- Encloses the top and both ends of a 2.5 kW resistor, and lets its hot air out and cool air in. IP20.
- Datum: x from the centre plane, y down from the frame's top lips, z from mid-length.
- The frame's lips are 10 mm wide, with outer edges at x = ±125; the end lips face outward at z = ±239.9.
- ST3.9 screws with 8.3 mm collars enter the lips at x = ±120: top at z = 0 and ±195, ends at y = 44.9 and 202.4.
- Beneath, screw heads 8.3 mm across reach y = 239.9 at x = ±107, z = ±226. The floor is at y = 245.
- A reset button behind the end at negative z, at x = −60, y = 202.4, must be reachable with a pin.
- Comes off with hand tools while the frame stays bolted down.
- 1,000 a year.

Air needs open area and IP20 needs small holes, so all three faces are perforated: 5 mm squares at 7.5 mm pitch, 44% open. The 2.5 mm webs are well over the thickness of the 1 mm galvanised sheet. A cluster punch makes the holes quickly; a press brake then folds the U.

I place the grid of holes so that the screws and the reset pin all fall on mesh holes. No other hole is needed, and an 8.3 mm collar spans a 5 mm square. Each bend runs through the middle of a row, which also makes it easier to fold.

A 9 mm return lip stiffens the free edge of each end and stops about 2 mm short of the screw heads beneath. To lift the cover off, each end must spring out 8 mm past the frame. The perforated end is 240 mm deep and takes about 4 N; over the 84 mm of web left in a row that is 4 × 240/14 = 69 MPa, well within the steel's elastic range.

The model, in CadQuery:

```python
"""Cover. Here y runs down from its outer face, which lies 1 mm above the frame's top lips."""

from math import copysign, pi
import cadquery as cq

SIDES = (-1, 1)
BEND_K = 0.38
BEND_GAIN = 4 - pi / 2 * (1 + BEND_K)  # outside sizes less flat length, in thicknesses, at an inside radius of one thickness
COVER_T, COVER_W, COVER_RETURN = 1, 249, 9
MESH, MESH_PITCH = 5, 7.5
COLUMNS, FACE_PITCHES, END_PITCHES = 33, 64, 32
LENGTH = FACE_PITCHES * MESH_PITCH + BEND_GAIN * COVER_T
COVER_DEPTH = END_PITCHES * MESH_PITCH + BEND_GAIN * COVER_T
END_Z = LENGTH / 2 - COVER_T


def bend(plane, corner, legs, span, t):
    """A right-angle bend in sheet: its outside corner and signed legs in the plane, and its span along the normal."""
    a, b = legs
    u, v = copysign(t, a), copysign(t, b)
    return (
        cq.Workplane(plane)
        .workplane(offset=min(span))
        .moveTo(corner[0] + a, corner[1])
        .line(2 * u - a, 0)
        .tangentArcPoint((-2 * u, 2 * v))
        .line(0, b - 2 * v)
        .line(u, 0)
        .line(0, 2 * v - b)
        .tangentArcPoint((u, -v))
        .line(a - 2 * u, 0)
        .close()
        .extrude(max(span) - min(span))
    )


def perforated(plane, pitches):
    """The cover's panel between two bends."""
    outline = cq.Workplane(plane).rect(COVER_W, pitches * MESH_PITCH - MESH).val()
    holes = cq.Workplane(plane).rarray(MESH_PITCH, MESH_PITCH, COLUMNS, pitches - 1).rect(MESH, MESH).vals()
    return cq.Solid.extrudeLinear(cq.Face.makeFromWires(outline, holes), plane.zDir * COVER_T)


def make_cover():
    reach, span = (MESH + BEND_GAIN * COVER_T) / 2, (-COVER_W / 2, COVER_W / 2)
    bends = cq.Workplane()  # two corners and two return lips, each with its row of holes
    for s in SIDES:
        holes = (
            cq.Workplane("XY", origin=(0, COVER_DEPTH / 2, s * LENGTH / 2))
            .rarray(MESH_PITCH, COVER_DEPTH, COLUMNS, 2)
            .box(MESH, 2 * reach, 2 * reach, combine=False)
        )
        bends = (
            bends.union(bend("YZ", (0, s * LENGTH / 2), (reach, -s * reach), span, COVER_T))
            .union(bend("YZ", (COVER_DEPTH, s * LENGTH / 2), (-reach, -s * COVER_RETURN), span, COVER_T))
            .cut(holes)
        )
    large = perforated(cq.Plane.named("XZ", (0, COVER_T, 0)), FACE_PITCHES)
    ends = [perforated(cq.Plane.named("XY", (0, COVER_DEPTH / 2, z)), END_PITCHES) for z in (-LENGTH / 2, END_Z)]
    return cq.Workplane(obj=bends.val().fuse(large, *ends, glue=True))


result = make_cover()
```
